A floor robot's 670 mm wide squeegee swings 8 degrees each way on an upright 10 mm pin with a 16 mm head under the arm, and something must pass the downward push of about 60 N from the fixed plate above to the swinging arm below. The two steel faces are 5 mm apart, a plastic bush 12 across stands 2 mm up out of the arm round the pin, and a stop screw with a 13 mm head hangs 49 from the pin's axis. The curved blades press on the floor about 40 behind that axis. Dirty water and grit reach the joint, nobody will grease it, and 150 are needed a year.

Slow swinging under a light load, wet and without grease, suits acetal, which slides on steel and hardly swells in water. The shape is a plain ring, turned and bored from rod in one go.

Its thickness is 4.6, so 0.4 of play is left between the plates and the squeegee swings freely. That play also lets the squeegee rock, and the diameter keeps this small. At 48 across, the arm can tilt by 0.4 between the ring's edge and the far side of the pin's head, 24 + 8 = 32 apart. That is 4.2 mm at the blade's ends, 335 out; half the diameter would make it 6.7. The ring's edge at 24 stays well inside the stop screw's head, which begins at 42.5.

The bore is 12.4 and clears the bush. The load is not spread evenly: the blades press about 40 behind the pin, outside the ring's edge, so the arm bears on the ring's rear rim and on the front of the pin's head. The rim takes 60 × (40 + 8) / 32 = 90 N, and the blades' drag adds to it. Pressure is still no issue: even twice that on only 20 mm² of rim is 9 MPa, and acetal takes about 20 MPa before it is squeezed by 1%.

CAD program (build123d, mm):

```python
"""Thrust washer."""

from build123d import *

THRUST_T = 4.6


def turned(profile, edge=0.5):
    """Revolves a profile of (radius, z) about z, with its outer corners chamfered."""
    with BuildSketch(Plane.XZ) as section:
        Polygon(*profile, align=None)
        face = section.faces()[0]
        corners = [v for v in section.vertices() if v.X > 0 and sum(face.is_inside((v.X + a, v.Y + b, 0)) for a in (-0.05, 0.05) for b in (-0.05, 0.05)) == 1]
        if edge:
            chamfer(corners, edge)
    revolve(section.sketch, Axis.Z)


def steps(start, *lengths):
    """The side of a stepped shaft or bore from z = start: a (diameter, end) for each step."""
    points = []
    for d, end in lengths:
        points += [(d / 2, start), (d / 2, end)]
        start = end
    return points


with BuildPart() as washer:
    turned(steps(0, (48, THRUST_T)) + steps(THRUST_T, (12.4, 0)))

result = washer.part
```
